A picking robot has a round sheet cover over the motor in the middle of its top deck. Posts carry the cover clear of the deck.

- The underside of the cover's brim must stand 55 mm above the deck.
- Deck: flat, with a 6.6 mm hole under each post. An M6 screw comes up through it from inside the housing and stands 10 mm proud. The post's foot is bedded on the deck with flange sealant.
- Brim: 3 mm sheet with a 5.5 mm hole on the same axis. An M5 screw reaches 9 mm below it. From the hole's middle it is 11 mm to the brim's outer edge.
- No water may get through the post into the housing (IP54).
- Someone may lean on the cover: 100 N sideways on one post.
- The posts are in view.
- 600 a year.

The post is a spacer with a thread at each end, so it is turned from 6061 bar and anodised, since it is in view and gets splashed.

It tapers from 17 mm at the foot to 11 mm at the tip. The wide foot resists tipping: 100 N at 55 mm is 5.5 N·m, and the foot's section round the M6 thread (475 mm³) sees 12 MPa. The 11 mm tip stays well inside the brim's edge.

Both threads are 12 deep, which takes the 10 mm and 9 mm of screw with room to spare. With the drilled run-out under them they use 28.5 of the 55 mm. The 26.5 mm left solid between them is the seal: a hole right through would lead water from the cover's screw into the housing. The flange sealant under the foot keeps water on the deck out of the 6.6 mm hole. Edges have a 0.3 mm chamfer.

CAD program (CadQuery, mm):

```python
"""Cover post."""

import math
import cadquery as cq

PITCH = {3: 0.5, 4: 0.7, 5: 0.8, 6: 1, 8: 1.25, 15: 1, 20: 2.5, 32: 1.5}
TAP_DRILL = {3: 2.5, 4: 3.3, 5: 4.2, 6: 5, 8: 6.8, 20: 17.5, 32: 30.5}
RUN_OUT = 2.5  # pitches of drilled hole under a blind thread
POST_H = 55
POST_FOOT_D = 17
POST_TIP_D = 11


def tapped(body, face, size, depth):
    """A blind thread down from the face, with the drilled hole under it."""
    return (
        body.faces(face).workplane().hole(size, depth)
        .faces(face).workplane().hole(TAP_DRILL[size], depth + RUN_OUT * PITCH[size])
    )


POST_THREAD = 12
CHAMFER = 0.3

# the chamfer's legs along the tapered side
slant = math.hypot((POST_FOOT_D - POST_TIP_D) / 2, POST_H)
dr = CHAMFER * (POST_FOOT_D - POST_TIP_D) / 2 / slant
dz = CHAMFER * POST_H / slant

POST = [
    (0, 0),
    (POST_FOOT_D / 2 - CHAMFER, 0),
    (POST_FOOT_D / 2 - dr, dz),
    (POST_TIP_D / 2 + dr, POST_H - dz),
    (POST_TIP_D / 2 - CHAMFER, POST_H),
    (0, POST_H),
]

post = cq.Workplane("XZ").polyline(POST).close().revolve(360, (0, 0, 0), (0, 1, 0))
post = tapped(post, ">Z", 5, POST_THREAD)
post = tapped(post, "<Z", 6, POST_THREAD)

result = post
```
